Please design the front wall of a headstock box, 20 a year. The box is welded from plate and is 320 mm wide. From the spindle's axis, the base's top lies 309.1 mm down and the top plate's underside 317.3 mm up; the axis is midway across.

A separate flange plate, 300 × 200 mm, is welded on the wall's outer face, centred on the axis. It locates the spindle's bearing housing, whose 140 mm body passes on through the wall. The flange plate is bored to 140 mm only after the box is welded. For that cut, four M8 studs at ±100 mm across and ±80 mm up pass through plate and wall.

The spindle pushes into the box with 3.0 kN. The hall is dry, with welding dust.

The flange plate locates the bearing housing, so this wall only has to carry thrust into the box and stay out of the way. It needs no machined surface: it is laser-cut from 12.7 mm S235, 320 mm wide and 626.4 mm high, to stand between base and top.

The centre hole is 146 mm. That leaves 3 mm round the housing, so the boring tool runs out in air and weld distortion can't make the wall touch. Four 9 mm holes pass the fixture's studs.

For strength I take a strip 320 mm high that spans the side walls, without help from the flange plate. The thrust bends it with 3,016 N × 314 mm / 4 = 237 N m. Beside the hole 174 mm is left, which gives about 51 MPa.

The model, in OpenSCAD:

```openscad
// Head front wall.

$fn = 192;

T13 = 12.7;
T25 = 25.4;
SKIM = 1.5;
TIE_D = 9;  // holes for the studs that tie a weldment to its fixture
WAY_Z = 400;
AXIS_Z = 733;
STOCK_TOP = 1063;
STOCK_W = 320;
HEAD_FLOOR = WAY_Z - SKIM + T25;
WALL_TOP = STOCK_TOP - T13;
WALL_TIES = [for (y = [-100, 100], z = [-80, 80]) [y, z]];
CARTRIDGE_D = 140;

// A rectangle between two corners.
module panel(x0, x1, y0, y1) {
    translate([x0, y0]) square([x1 - x0, y1 - y0]);
}

// Round holes.
module pierce(diameter, centres) {
    for (c = centres) translate(c) circle(d = diameter);
}

module wall_outline(floor_z) {
    panel(-STOCK_W / 2, STOCK_W / 2, floor_z - AXIS_Z, WALL_TOP - AXIS_Z);
}

module wall() {
    linear_extrude(height = T13)
        difference() {
            wall_outline(HEAD_FLOOR);
            pierce(CARTRIDGE_D + 6, [[0, 0]]);
            pierce(TIE_D, WALL_TIES);
        }
}

wall();
```
